Between a robot's shoulder hub and its upper arm lies a joining piece. Datum: the arm's long axis; x forward from the shoulder joint, y left, z up.

- Hub face at x 55: four M6 threads, 14 deep, at y ±24, z ±42; a 70 mm centring bore, 10 deep; a 6 mm pin hole, 6.2 deep, at y 50.
- Upper arm face at x 73: four 5.5 mm holes at y ±40, z ±38 in a 7 mm wall; an 84 mm centring bore, 10 deep; the same pin hole. It must lie flat.
- Both faces are 117 wide and 105 high, with 32 mm corners.
- A 13.5 mm cable bundle passes along the axis.
- Peak bending 178 N m; up to 2.3 kN of pull on one arm screw.
- It must earth the hub to the arm.
- Yearly need: 300.

The two bolt patterns differ, so this piece is screwed to the hub first, and the arm is then screwed to it. It is 6061, 18 mm thick without its spigots to fill the space between the faces, and milled in two set-ups.

The M6 screws go in first, from the front. Their heads sit in counterbores 10 deep, so the arm lies flat over them. The M5 threads for the arm are blind, 13.5 deep. A 20 mm screw through the 7 mm wall and a 1 mm washer engages 12 mm, and its 6.1 kN preload stands well above the 2.3 kN pull.

Spigots of 70 and 84 mm, each 4 long and 0.04 under size, centre the neighbours. The larger one clears the M6 counterbores by 0.9 mm. One reamed 6 mm hole runs right through, so a single long pin clocks all three pieces. The 60 mm bore passes the harness freely and leaves 5 mm of wall in the smaller spigot. The outside is painted, but both faces stay bare for the earth path.

CAD program (CadQuery, mm):

```python
"""Arm flange."""

import math
import cadquery as cq

LEAD_IN = 0.5  # chamfer of seats and spigots
FIT = 0.04  # taken off a spigot's diameter
PITCH = {5: 0.8}
CLEARANCE = {6: 6.6}
COUNTERBORE = {6: 11}


def corners(u, v):
    return [(a * u, b * v) for a, b in ((1, 1), (-1, 1), (-1, -1), (1, -1))]


def front(x):
    return cq.Workplane("YZ", origin=(x, 0, 0))


def tapped(m, depth):
    """Cutter of a tapped hole, down from the origin. Threads are drilled three pitches deeper than they are tapped."""
    r, tip = m / 2, (m - PITCH[m]) / 2
    drill_depth = depth + 3 * PITCH[m]
    point = tip / math.tan(math.radians(140 / 2))
    return (
        cq.Workplane("XZ")
        .polyline([(0, 0), (r, 0), (r, -depth), (tip, -depth - 0.1), (tip, -drill_depth), (0, -drill_depth - point)])
        .close()
        .revolve(360, (0, 0), (0, 1))
        .val()
    )


GAP = 1.5
TURRET_HALF = 60
HUB_HALF = TURRET_HALF - GAP
HUB_FACE = 55
ROOT_OUTLINE, ROOT_BOLTS = (2 * HUB_HALF, 105, 32), corners(40, 38)
ARM_ROOT = 73  # x of its front
ROOT_SPIGOTS, ROOT_SPIGOT_LENGTH, ROOT_BORE = (70, 84), 4, 60  # into the hub and into the upper arm
HUB_BOLTS, ROOT_DOWEL, ROOT_DOWEL_Y = corners(24, 42), 6, 50  # one dowel clocks all three

length, width, corner = ROOT_OUTLINE
flange = front(HUB_FACE).rect(length, width).extrude(ARM_ROOT - HUB_FACE).edges("|X").fillet(corner)

# spigots
flange = (
    flange.copyWorkplane(front(HUB_FACE))
    .circle((ROOT_SPIGOTS[0] - FIT) / 2)
    .extrude(-ROOT_SPIGOT_LENGTH)
    .faces("<X")
    .edges()
    .chamfer(LEAD_IN)
    .copyWorkplane(front(ARM_ROOT))
    .circle((ROOT_SPIGOTS[1] - FIT) / 2)
    .extrude(ROOT_SPIGOT_LENGTH)
    .faces(">X")
    .edges()
    .chamfer(LEAD_IN)
)

# bore, with a lead-in at the arm's side
flange = (
    flange.copyWorkplane(front(ARM_ROOT + ROOT_SPIGOT_LENGTH))
    .hole(ROOT_BORE)
    .faces(">X")
    .edges(cq.selectors.RadiusNthSelector(0))
    .chamfer(LEAD_IN)
)

# hub bolts and dowel
flange = (
    flange.copyWorkplane(front(ARM_ROOT))
    .pushPoints(HUB_BOLTS)
    .cboreHole(CLEARANCE[6], COUNTERBORE[6], 10)
    .copyWorkplane(front(ARM_ROOT))
    .pushPoints([(ROOT_DOWEL_Y, 0)])
    .hole(ROOT_DOWEL)
)

# threads for the upper arm
thread = tapped(5, 13.5)
flange = (
    flange.copyWorkplane(front(ARM_ROOT))
    .pushPoints(ROOT_BOLTS)
    .cutEach(lambda loc: thread.moved(loc), useLocalCoords=True)
)

result = flange
```
